Please design the front end of a 6 kg servo motor; it bolts the motor to the machine and holds the front bearing. Stations run backward from the mounting face.

- Machine: spigot 95 j6 x 3 mm forward, four M8 on a 115 mm circle at 45°.
- Shaft seal 24 x 35 x 7, from 1.8 mm. A pulley turns against the shaft's shoulder at 0.
- Bearing 25 x 47 x 12, from 12.5 to 24.5 mm. It must slide axially and carries 615 N. A shim and wave spring need 2 mm before it.
- Housing: joint at 10.5 mm, bore 83 mm and 6 mm deep, O-ring 79 x 2. Its four sides are 62 mm wide, crowned from 45.5 to 48.5 mm off the axis, with 10.5 mm radius channels between.
- Four M4 tie screws at (±41.8, ±26.8), tips at 1.5 mm; a 3 mm dowel at (0, -45), 2.5 mm proud.
- The winding starts at 28.5 mm.

Peak torque is 15 Nm. We build 12,000 a year, painted outside and splashed with water.

Two bores, a spigot and a register must share one axis, while everything between them is only structure. At 12,000 a year that suits a die casting in A380, with 0.5 mm of stock on the fits, which are then turned.

The plate is 98 mm square and 9 mm thick, with 9 mm holes for the M8 screws. It runs into a short neck with the housing's outline. A 4 mm web carries the bearing's hub, with eight ribs out to the register.

The hub ends at 26 mm, 2.5 mm before the winding. Its seat is 47.005 to 47.025 mm, so the outer ring can slide, and its floor at 10.5 mm leaves the 2 mm for spring and shim. The load presses on it with only 615 / (47 x 12) = 1.1 MPa.

The seal's boss starts 1.5 mm behind the face, clear of the pulley. The register's O-ring groove leaves 1.6 mm for the 2 mm cord. The tie screws' holes are tapped right through and give 9 mm of thread.

The model, in CadQuery:

```python
"""Flange shield."""

from math import atan2, cos, degrees, hypot, radians, sin, tan
import cadquery as cq

FLANGE, FLANGE_T, FLANGE_CORNER, FLANGE_EDGE = 98, 9, 7, 1
PILOT_D, PILOT_H, PILOT_BORE = 95, 3, 89
BOLT_CIRCLE, BOLT_HOLE = 115, 9
BLEND = 1.5  # the plate runs into a short neck of the housing's outline, whose end is turned square to the axis
FRONT_WEB, SEAL_BOSS_D, SEAL_BOSS_AT = (6.5, 10.5), 43, 1.5  # the boss lies behind the shaft's shoulder, clear of a pulley
FRONT_HUB_D, FRONT_HUB_END, FRONT_SEAT_FLOOR, SHAFT_PASSAGE = 55, 26, 10.5, 29
FRONT_RIBS, RIB_T = 8, 3
LOBE_CORES, LOBE_CORE_L = (2.8, 5), 7  # cast holes under the lobes' corners: for the tie screws, and where there are none
STOCK, DRAFT, LEAD_IN = 0.5, 2, 0.5  # machining stock and draft of the castings, chamfer at fits
HOUSING_AT = FLANGE_T + BLEND
CROWN, LOBE_EDGE, LOBE_HALF = 48.5, 45.5, 31
CHANNEL_R, LOBE_ROUND = 10.5, 1
REGISTER_D, SPIGOT_L, SPIGOT_BORE, SPIGOT_PLAY = 83, 5.5, 75, 0.03
BODY_GROOVE = (79.8, 1.5, 4.1)
TIE_AT = (41.8, 26.8)
DOWEL_AT = (0, -45)
DOWEL_OUT = 2.5
DOWEL_HOLE = 3.3
FRONT_BEARING = (25, 47, 12)
SEAL = (24, 35, 7)
SEAL_AT = SEAL_BOSS_AT + 0.3  # DIN 3760: the seat is 0.3 deeper than the seal is wide
SEAL_FLOOR = SEAL_AT + SEAL[2]
FRONT_SEAT_PLAY = 0.02


def polar(r, angle):
    return (r * cos(radians(angle)), r * sin(radians(angle)))


def lean(depth, angle=DRAFT):
    """How far a drafted wall moves over that depth."""
    return depth * tan(radians(angle))


def four(x, y):
    return [(x, y), (-x, y), (-x, -y), (x, -y)]


BOLTS = [polar(BOLT_CIRCLE / 2, 45 + 90 * k) for k in range(4)]
TIES = four(*TIE_AT)


def turned(points):
    """A closed outline of (radius, z) points, revolved about z; a third number rounds that corner."""
    section = cq.Sketch().face(cq.Wire.makePolygon([cq.Vector(*p[:2]) for p in points], close=True))
    for r, z, radius in (p for p in points if len(p) > 2):
        section = section.reset().vertices(cq.selectors.NearestToPointSelector((r, z, 0))).fillet(radius)
    return cq.Workplane("XZ").placeSketch(section.reset()).revolve(360, (0, 0, 0), (0, 1, 0))


def spigot_profile(d, groove, way):
    """The turned outside of a spigot with its O-ring groove, from its tip to the joint at z = 0."""
    r, (floor, near, far) = (d - SPIGOT_PLAY) / 2, groove
    points = [(r - LEAD_IN, SPIGOT_L), (r, SPIGOT_L - LEAD_IN), (r, far), (floor / 2, far), (floor / 2, near), (r, near), (r, 0)]
    return [(x, way * z) for x, z in points]


def body_outline():
    outline = cq.Workplane().moveTo(LOBE_EDGE, -LOBE_HALF)
    corners = [(CROWN, 0), (LOBE_EDGE, LOBE_HALF), (LOBE_HALF, LOBE_HALF), (LOBE_HALF, LOBE_EDGE)]
    for turn in range(4):
        outline = outline.threePointArc(*corners[:2]).lineTo(*corners[2]).lineTo(*corners[3])
        corners = [(-y, x) for x, y in corners]
    face = cq.Face.makeFromWires(outline.close().val())
    face = face.fillet2D(CHANNEL_R, [v for v in face.Vertices() if abs(abs(v.X) - abs(v.Y)) < 0.1])
    face = face.fillet2D(LOBE_ROUND, [v for v in face.Vertices() if hypot(v.X, v.Y) > hypot(LOBE_EDGE, LOBE_HALF) - 0.1])
    return face.outerWire()


def flange_casting():
    """The flange shield as it leaves the die, with stock on all that is turned."""
    parting = FLANGE_T - FLANGE_EDGE
    seat, hub, ring = FRONT_BEARING[1] / 2 - STOCK, FRONT_HUB_D / 2, SPIGOT_BORE / 2
    joint, tip, hub_l = HOUSING_AT + STOCK, HOUSING_AT + SPIGOT_L, FRONT_HUB_END - FRONT_WEB[1]

    outline = body_outline()
    neck_end = cq.Workplane(obj=outline).toPending().extrude(joint - FLANGE_T).translate((0, 0, FLANGE_T))
    neck_foot = cq.Workplane(obj=outline).toPending().offset2D(BLEND).extrude(FLANGE_T).translate((0, 0, parting))
    reach = FLANGE - 1
    neck = (
        cq.Workplane(origin=(0, 0, parting))
        .circle(FLANGE)
        .extrude(FLANGE_EDGE)
        .union(neck_end)
        .edges(cq.selectors.BoxSelector((-reach, -reach, FLANGE_T - 0.1), (reach, reach, FLANGE_T + 0.1), boundingbox=True))
        .fillet(BLEND - 0.1)
        .intersect(neck_foot)
        .intersect(cq.Workplane().box(FLANGE, FLANGE, 4 * FLANGE_T))
    )

    plate = cq.Sketch().rect(FLANGE, FLANGE).vertices().fillet(FLANGE_CORNER).reset()
    casting = (
        cq.Workplane(origin=(0, 0, parting))
        .placeSketch(plate)
        .extrude(FLANGE_EDGE)
        .faces(">Z")
        .edges()
        .fillet(FLANGE_EDGE - 0.1)
        .union(cq.Workplane("YX", origin=(0, 0, parting)).placeSketch(plate).extrude(parting + STOCK, taper=1.5))
        .union(neck)
        .cut(cq.Workplane().cylinder(3 * FLANGE_T, REGISTER_D / 2))
        .cut(cq.Workplane().cylinder(2 * parting, PILOT_BORE / 2 + 1))
    )
    casting = casting.union(turned([
        (SHAFT_PASSAGE / 2, SEAL_FLOOR - STOCK), (SEAL[1] / 2 - STOCK - lean(SEAL[2]), SEAL_FLOOR - STOCK, 0.8), (SEAL[1] / 2 - STOCK, SEAL_BOSS_AT),
        (SEAL_BOSS_D / 2, SEAL_BOSS_AT, 0.8), (SEAL_BOSS_D / 2 + lean(FRONT_WEB[0], 5), FRONT_WEB[0], 1.5), (PILOT_BORE / 2 - lean(PILOT_H + FRONT_WEB[0], 3), FRONT_WEB[0], 1.5), (PILOT_BORE / 2, -PILOT_H), (PILOT_D / 2 + STOCK, -PILOT_H),
        (PILOT_D / 2 + STOCK + lean(PILOT_H), -STOCK), (PILOT_D / 2, parting),
        (REGISTER_D / 2 + STOCK + lean(SPIGOT_L), joint), (REGISTER_D / 2 + STOCK, tip + STOCK), (ring, tip + STOCK),
        (ring - lean(tip - FRONT_WEB[1], 3), FRONT_WEB[1], 1.5), (hub + lean(hub_l), FRONT_WEB[1], 1.5),
        (hub + lean(FRONT_HUB_END - tip, 1.5), tip), (hub, FRONT_HUB_END),
        (seat, FRONT_HUB_END), (seat - lean(FRONT_BEARING[2], 1.5), FRONT_SEAT_FLOOR + STOCK, 0.8), (SHAFT_PASSAGE / 2, FRONT_SEAT_FLOOR + STOCK)]))

    ribs = (
        cq.Workplane(origin=(0, 0, FRONT_WEB[1] - 1))
        .polarArray((hub + ring) / 2, 180 / FRONT_RIBS, 360, FRONT_RIBS)
        .rect(ring - hub + 3, RIB_T + 0.5)
        .extrude(tip - FRONT_WEB[1], taper=DRAFT)
    )

    def at_rib_foot(edge):
        """Whether a rib meets the web, the hub or the ring there; the ribs' own top edges stay sharp."""
        c = edge.Center()
        off_rib = abs(degrees(atan2(c.y, c.x)) % (360 / FRONT_RIBS) - 180 / FRONT_RIBS)
        top_edge = edge.geomType() == "LINE" and c.z > FRONT_WEB[1] + 1
        return hub < hypot(c.x, c.y) < ring and FRONT_WEB[1] - 0.1 < c.z < tip - 0.5 and off_rib < 5 and not top_edge

    casting = casting.union(ribs).edges().filter(at_rib_foot).fillet(0.8)

    for x, y in BOLTS:
        casting = casting.cut(cq.Solid.makeCone(BOLT_HOLE / 2 - STOCK, BOLT_HOLE / 2 - STOCK - lean(FLANGE_T), FLANGE_T + STOCK, cq.Vector(x, y, -STOCK)))
    for places, d in zip((TIES, four(*TIE_AT[::-1])), LOBE_CORES):
        for x, y in places:
            casting = casting.cut(cq.Solid.makeCone(d / 2 - lean(LOBE_CORE_L, 3), d / 2, LOBE_CORE_L, cq.Vector(x, y, joint - LOBE_CORE_L)))
    return casting


FLANGE_FRONT = [(PILOT_D / 2 - LEAD_IN, -PILOT_H), (PILOT_D / 2, LEAD_IN - PILOT_H), (PILOT_D / 2, 0)]
FLANGE_SPIGOT = [(r, HOUSING_AT + z) for r, z in spigot_profile(REGISTER_D, BODY_GROOVE, 1)]
SEAL_SEAT = [(SEAL[1] / 2 + LEAD_IN, SEAL_BOSS_AT), (SEAL[1] / 2, SEAL_BOSS_AT + LEAD_IN), (SEAL[1] / 2, SEAL_FLOOR), (SHAFT_PASSAGE / 2, SEAL_FLOOR)]
FRONT_SEAT_R = (FRONT_BEARING[1] + FRONT_SEAT_PLAY) / 2
FRONT_SEAT = [(FRONT_SEAT_R + LEAD_IN, FRONT_HUB_END), (FRONT_SEAT_R, FRONT_HUB_END - LEAD_IN), (FRONT_SEAT_R, FRONT_SEAT_FLOOR), (SHAFT_PASSAGE / 2, FRONT_SEAT_FLOOR)]

tip = HOUSING_AT + SPIGOT_L
shield = (
    flange_casting()
    .cut(turned([(PILOT_BORE / 2 - 2, -2 * PILOT_H), (PILOT_BORE / 2 - 2, -PILOT_H), *FLANGE_FRONT, (FLANGE, 0), (FLANGE, -2 * PILOT_H)]))
    .cut(turned([(SPIGOT_BORE / 2 - 1, tip + 2), (SPIGOT_BORE / 2 - 1, tip), *FLANGE_SPIGOT, (FLANGE, HOUSING_AT), (FLANGE, tip + 2)]))
)
for seat in (SEAL_SEAT, FRONT_SEAT):
    shield = shield.cut(turned([(0, seat[0][1]), *seat, (0, seat[-1][1])]))
shield = (
    shield.copyWorkplane(cq.Workplane(origin=(0, 0, FRONT_HUB_END)))
    .pushPoints(BOLTS)
    .hole(BOLT_HOLE)
    .pushPoints(TIES)
    .hole(4)  # M4
    .cut(cq.Workplane(origin=(*DOWEL_AT, HOUSING_AT)).circle(DOWEL_HOLE / 2).extrude(-(DOWEL_OUT + 0.5)))
)

result = shield
```
